This block ties one arm of a six-rotor aircraft to its frame. The frame is two 1.5 mm decks with inner faces 88 mm apart. Datum: top of the lower deck, x outboard, z up. Both decks have 4.5 mm holes at (-2.5, 20.5) and (2.5, -20.5), and 3.1 mm holes at (3.7, 20.5) and (-3.7, -20.5).

The arm's socket is a 37.9 mm tube from x = -7 to 95. Its axis crosses x = 0 at z = 47.3 and rises 2.5° outboard. A 3 mm hole in its underside at x = 0 must end up 3° off plumb about that axis, toward -y; a 7 mm hole in the lower deck at (2, -2.5) gives access.

The rotor lifts with up to 72 N, 498 mm outboard of the datum, over and over. Keep any adhesive under 2 MPa in tension. We need 160 a year.

The moment decides the shape. A bonded bore must be at least √(6M / (π x 19 x 2)) = 42 mm long at about 35 N m; I make it 50, which gives 1.4 MPa. A solid block that deep would be heavy, so a 14 mm plate spans the decks and a barrel, 41 mm across, carries the bore on outboard, where the tube runs. Even alone the barrel would see only 22 MPa at its thinnest, near the mouth.

It is milled from 6061 bar in one piece, with the bore cut at 2.5°. The bore is 38 mm, opening to 38.5 over its last 6 mm, so that the epoxy is 0.3 mm thick at its loaded edge.

Four legs reach the decks, each with an M4 thread and a 3 mm pin hole; the pins take the shear. Arches and a waist between the legs save weight. An M5 hole from below, leaning 3°, takes a cone-point screw that enters the tube's hole and turns it true.

The model, in build123d:

```python
"""Root block CW."""

import math
from build123d import *

COLLAR_Z = 336.5
DIHEDRAL = 2.5
CANT = 3  # each rotor leans about its arm, so that its thrust adds to its yaw torque
CW = -1
PIN_D = 3
SHANK_D = 38
DECK_T, DECK_Z, FRAME_H = 1.5, 283, 88
FLOOR_Z = DECK_Z + DECK_T
BLOCK_S, TAIL_BLOCK_S, BLOCK_T, BLOCK_HALF, BLOCK_UNDER, BLOCK_ARCH, BLOCK_SCREW_Y = -107, -38, 14, 25, 27, 16, 20.5
TAIL_INNER_Y, TAIL_FOOT_YS, TAIL_HEAD_YS = -36, (-21, -31), (-13, -30)
BLOCK_SCREW_X, BLOCK_PIN_X, BLOCK_PIN_LEN = -2.5, 3.7, 10  # a pin beside each screw aims the block and takes the shear
BLOCK_FILLET, BLOCK_LEAD, BLOCK_TAP_DEPTH = 5.5, 1.2, 10
BLOCK_BORE_LEN, BARREL_D, BARREL_FILLET, BARREL_LEAD = 50, 41, 1.5, 0.5
BARREL_STEP_D, BARREL_STEP_H = 46, 2
BARREL_ROOT, BARREL_TIP = BLOCK_T / 2 + BARREL_STEP_H, BLOCK_BORE_LEN - BLOCK_T / 2  # from the block's middle
BOND_MOUTH_D, BOND_MOUTH_LEN = 38.5, 6  # thicker epoxy in the bore's mouth eases the bond's loaded edge
WAIST_HALF, WAIST_END, WAIST_TAPER = 23.5, 15, 1.5  # each block is waisted between its tapped ends, for lightness
SET_SCREW_D = 5
UP = (Align.CENTER, Align.CENTER, Align.MIN)
RISE = Pos(0, 0, COLLAR_Z) * Rot(0, -DIHEDRAL, 0)
ALONG_X = Rot(0, 90, 0)


def block_points(x, hand=0, head=False):
    """Two points on a diagonal of a block's foot or head; hand is 1 or -1 for the right or left tail block."""
    first, second = [hand * y for y in (TAIL_HEAD_YS if head else TAIL_FOOT_YS)] if hand else (BLOCK_SCREW_Y, -BLOCK_SCREW_Y)
    return [(x, first), (-x, second)]


def bosses(points, d, z0, z1, on=Location(), mode=Mode.ADD):
    """Cylinders from z0 to z1 at points of the plane on."""
    with Locations(*[on * Pos(x, y, (z0 + z1) / 2) for x, y in points]):
        Cylinder(d / 2, abs(z1 - z0), mode=mode)


def holes(points, d, z0, z1, on=Location()):
    bosses(points, d, z0, z1, on, Mode.SUBTRACT)


def lead_in(d, z, on):
    """A 45 degree mouth for a bore, opening upward from z."""
    with Locations(on * Pos(0, 0, z - 1)):
        Cone(d / 2 - 1, d / 2 + 3, 4, align=UP, mode=Mode.SUBTRACT)


def blend(radius):
    """Rounds the corner where the last feature meets the piece in hand."""
    fillet(edges(Select.NEW), radius)


MIDDLE = [(0, 0)]


def bore_height(s):
    """The arm's axis above the lower deck."""
    return COLLAR_Z - FLOOR_Z + s * math.tan(math.radians(DIHEDRAL))


def waist(y):
    """The corners of the waist in a block's side at y, from foot to head."""
    inner, run = math.copysign(WAIST_HALF, y), WAIST_END + WAIST_TAPER * (abs(y) - WAIST_HALF)
    return [(y, WAIST_END, 1), (inner, run, BLOCK_FILLET), (inner, FRAME_H - run, BLOCK_FILLET), (y, FRAME_H - WAIST_END, 1)]


def block_outline(hand=0):
    """A root block's profile in y and z."""
    if hand:
        z = round(bore_height(TAIL_BLOCK_S))
        corners = [(TAIL_INNER_Y, 0, 1), (-BLOCK_ARCH, 0, 1), (-BLOCK_ARCH, z - BLOCK_UNDER, BLOCK_FILLET), (BLOCK_HALF - 1, z - BLOCK_UNDER, 19),
                   (BLOCK_HALF - 1, z + 16, 16), (TAIL_HEAD_YS[0] + 6, FRAME_H, 1), (TAIL_INNER_Y, FRAME_H, 1), *reversed(waist(TAIL_INNER_Y))]
        corners = [(hand * y, height, radius) for y, height, radius in corners]
    else:
        z = round(bore_height(BLOCK_S))
        half = [(BLOCK_ARCH, z - BLOCK_UNDER, BLOCK_FILLET), (BLOCK_ARCH, 0, 1), (BLOCK_HALF, 0, 1), *waist(BLOCK_HALF),
                (BLOCK_HALF, FRAME_H, 1), (BLOCK_ARCH, FRAME_H, 1), (BLOCK_ARCH, z + BLOCK_HALF - 1, BLOCK_FILLET)]
        corners = half + [(-y, height, radius) for y, height, radius in reversed(half)]
    with BuildSketch(Plane.YZ) as outline:
        Polygon(*[corner[:2] for corner in corners], align=None)
        for y, height, radius in corners:
            fillet(outline.vertices().sort_by_distance((y, height))[0], radius)
    return outline.sketch


def block_seat(sense, hand=0):
    """The bore's axis at the middle of a block's plate, rolled as its arm is; the set screw comes up z."""
    s = TAIL_BLOCK_S if hand else BLOCK_S
    return Pos(-s, 0, -FLOOR_Z) * RISE * Rot(sense * CANT, 0, 0) * Pos(s, 0, 0)


def block_bore(hand=0):
    """The side of x on which a block's barrel stands, and the place and lead-in of the bore's mouth."""
    return (-1, BLOCK_T / 2, BLOCK_LEAD) if hand else (1, BARREL_TIP, BARREL_LEAD)


sense = CW
hand = 0

z, (side, mouth, lead) = bore_height(TAIL_BLOCK_S if hand else BLOCK_S), block_bore(hand)
axis = Pos(0, 0, z) * Rot(0, 90 - DIHEDRAL, 0)
with BuildPart() as block:
    bosses(MIDDLE, BARREL_STEP_D, 0, side * BARREL_TIP, Pos(0, 0, z) * ALONG_X)
    split(bisect_by=Plane(axis).offset(side * BARREL_ROOT), keep=Keep.TOP if hand else Keep.BOTTOM)
    bosses(MIDDLE, BARREL_D, side * BLOCK_T / 2, side * BARREL_TIP, axis)
    blend(BARREL_FILLET)
    extrude(block_outline(hand), amount=BLOCK_T / 2, both=True)
    holes(MIDDLE, SHANK_D, -BLOCK_BORE_LEN, BLOCK_BORE_LEN, axis)
    holes(MIDDLE, BOND_MOUTH_D, mouth - BOND_MOUTH_LEN, BLOCK_BORE_LEN, axis)
    lead_in(BOND_MOUTH_D, mouth - lead, axis)
    holes(MIDDLE, SET_SCREW_D, -BLOCK_UNDER - 2, 0, block_seat(sense, hand))
    for x, d, depth in ((BLOCK_SCREW_X, 4, BLOCK_TAP_DEPTH), (BLOCK_PIN_X, PIN_D, BLOCK_PIN_LEN)):
        holes(block_points(x, hand), d, 0, depth)
        holes(block_points(x, hand, head=True), d, FRAME_H - depth, FRAME_H)

result = block.part
```
